Between a toy robot's upper arm and forearm sits one small piece that gives two motions: the elbow bends 0° to 90°, and the forearm swivels ±90° about the upper arm.

Datum: the middle of the elbow's axis, arm straight, upper arm above.
- Forearm: a fork with one cheek 4.3 mm from the middle and the other 5.5 mm, where an O-ring presses. Radius free to 8.4 mm. Its pin tapers from 5.5 to 5.25 mm. Its stops are faces 4 mm behind and 4 mm below the axis.
- Upper arm: an 8.2 mm bore in two ledges, 11.8 to 13.9 mm and 17.5 to 19.7 mm up, with 8 mm of radius free between them from 15.4 mm up; below that the cuff's chamfer narrows it, to 7.2 mm at the lower ledge. Stop faces lie 1.8 mm ahead of the bore's axis, from 6.1 mm out on both sides.
- A 1 mm cord O-ring in that bore should hold the swivel's pose.

A child may push with 10 N at the fingertips, 73 mm below the datum.

The piece turns in ABS on two axes, so I choose acetal, which slides well on it and is tough enough for a thin peg.

The lower part is an eye 8.6 mm wide with a radius of about 8.2 mm, recessed on both faces to a 2.4 mm web so that no section is too thick to mould well. The peg is 8 mm across, which brings it flat against the forearm's faces at 0° and 90°. A flange, 11.6 mm across and 3 mm thick, is caught between the ledges, and a 3.6 mm tab at its back meets the swivel's stops.

The O-ring's groove goes in the upper ledge. At the lower one the push bends the peg with 10 × 85 = 850 N mm: 17 MPa in the full 8 mm, but twice that if the groove's 6.5 mm floor lay there. A 3.4 mm hole cores the peg from the top, and a slide forms it.

CAD program (FreeCAD, mm):

```python
"""Elbow link."""

import math

import FreeCAD as App
import Part
from FreeCAD import Vector

TOP = App.Placement()
SIDE = App.Placement(Vector(), App.Rotation(Vector(1, 1, 1), 120))  # u = y, v = z, levels toward the left
DRAFT = 1.2
PIN_DRAFT = 0.7
LEAST_DRAFT = 0.55
GROOVE_W = 1.3
GROOVE_DEEP = 0.75
ELBOW_DROP = 11.8
PIVOT_D = 5.4
SWIVEL_D = 8
PEG_SEAT = 2.2
PEG_RING = 1.1
PEG_FLANGE_T = 3
TAB_W = 3.6
PEG_BORE, PEG_BORE_Z = 3.4, 8.2  # the elbow link's peg is cored along its axis, down to this level
ELBOW_R = 8.2
ELBOW_W = 4.3


def slab(points, low, high, at=TOP):
    """An outline with sharp corners, raised from low to high."""
    corners = [Vector(u, v, low) for u, v in points]
    solid = Part.Face(Part.makePolygon(corners + corners[:1])).extrude(Vector(0, 0, high - low))
    solid.Placement = at
    return solid


def turned(profile, at=TOP):
    """A profile of (radius, level) revolved about the plane's normal."""
    corners = [Vector(r, 0, z) for r, z in profile]
    face = Part.Face(Part.makePolygon(corners + corners[:1]))
    solid = face.revolve(Vector(0, 0, 0), Vector(0, 0, 1), 360)
    solid.Placement = at * App.Placement(Vector(), App.Rotation(Vector(0, 0, 1), 37))
    return solid


def post(d, low, high, at=TOP, draft=PIN_DRAFT):
    """A round post or hole, d across at high, which widens toward low."""
    return turned([(0, low), (d / 2 + abs(high - low) * tan(draft), low), (d / 2, high), (0, high)], at)


def tan(degrees):
    return math.tan(math.radians(degrees))


def bore(d, mouth, end, at=TOP):
    """A cored hole, d across at its mouth, with the least draft."""
    return post(d, end, mouth, at, -LEAST_DRAFT)


def waisted(d, reach, at):
    """A hole that both halves of a mould form, d across where they meet."""
    wide = d / 2 + reach * tan(LEAST_DRAFT)
    return turned([(0, -reach), (wide, -reach), (d / 2, 0), (wide, reach), (0, reach)], at)


def ring_groove(d, z):
    """The room of an O-ring in a journal of diameter d on the z axis."""
    floor, half = d / 2 - GROOVE_DEEP, GROOVE_W / 2
    return turned([(floor, z - half), (d / 2 + 0.5, z - half - 0.06), (d / 2 + 0.5, z + half + 0.06), (floor, z + half)])


def peg_bearing(floor):
    """The levels between which a peg's flange turns, above the limb's end at floor."""
    return floor + PEG_SEAT, floor + PEG_SEAT + PEG_FLANGE_T + 0.4


def flanged_peg(d, foot, floor, flange_r, top, ring):
    """A peg from foot to top, with a flange that lies on the bearing above floor and an O-ring's groove at the level ring."""
    seat = peg_bearing(floor)[0] + 0.1
    rise = [(d / 2, seat), (flange_r, seat + 0.05), (flange_r, seat + PEG_FLANGE_T - 0.05), (d / 2, seat + PEG_FLANGE_T)]
    peg = turned([(0, foot), (d / 2, foot), *rise, (d / 2, top - 0.3), (d / 2 - 0.3, top), (0, top + 0.1)])
    return peg.cut(ring_groove(d, ring))


SWIVEL_RING_Z = peg_bearing(ELBOW_DROP)[1] + PEG_RING + 0.1
PEG_TOP = SWIVEL_RING_Z + 1.6


def make_elbow_link():
    """The ring's groove is in the peg's upper bearing, where a push on the hand hardly bends it."""
    seat = peg_bearing(ELBOW_DROP)[0]
    tab = [(4.8, seat + 0.2), (6.9, seat + 0.2), (7.6, seat + 1.4), (7.6, seat + PEG_FLANGE_T), (4.8, seat + PEG_FLANGE_T)]
    link = flanged_peg(SWIVEL_D, ELBOW_R - 1.6, ELBOW_DROP, 5.8, PEG_TOP, SWIVEL_RING_Z)
    for way in (1, -1):
        link = link.fuse(post(2 * ELBOW_R - 0.2, 0, way * (ELBOW_W - 0.2), SIDE, DRAFT))
        link = link.fuse(post(PIVOT_D + 3, 0, way * ELBOW_W, SIDE))
    link = link.fuse(slab(tab, -TAB_W / 2, TAB_W / 2, SIDE)).removeSplitter()
    for way in (1, -1):
        link = link.cut(turned([(PIVOT_D / 2 + 1.6, way * 1.2), (ELBOW_R - 1.7, way * 1.2), (ELBOW_R - 1.6, way * 5), (PIVOT_D / 2 + 1.55, way * 5)], SIDE))
    link = link.cut(waisted(PIVOT_D + 0.15, 5, SIDE))
    link = link.cut(bore(PEG_BORE, PEG_TOP + 1, PEG_BORE_Z))
    return link.removeSplitter()


result = make_elbow_link()
Part.show(result)
```
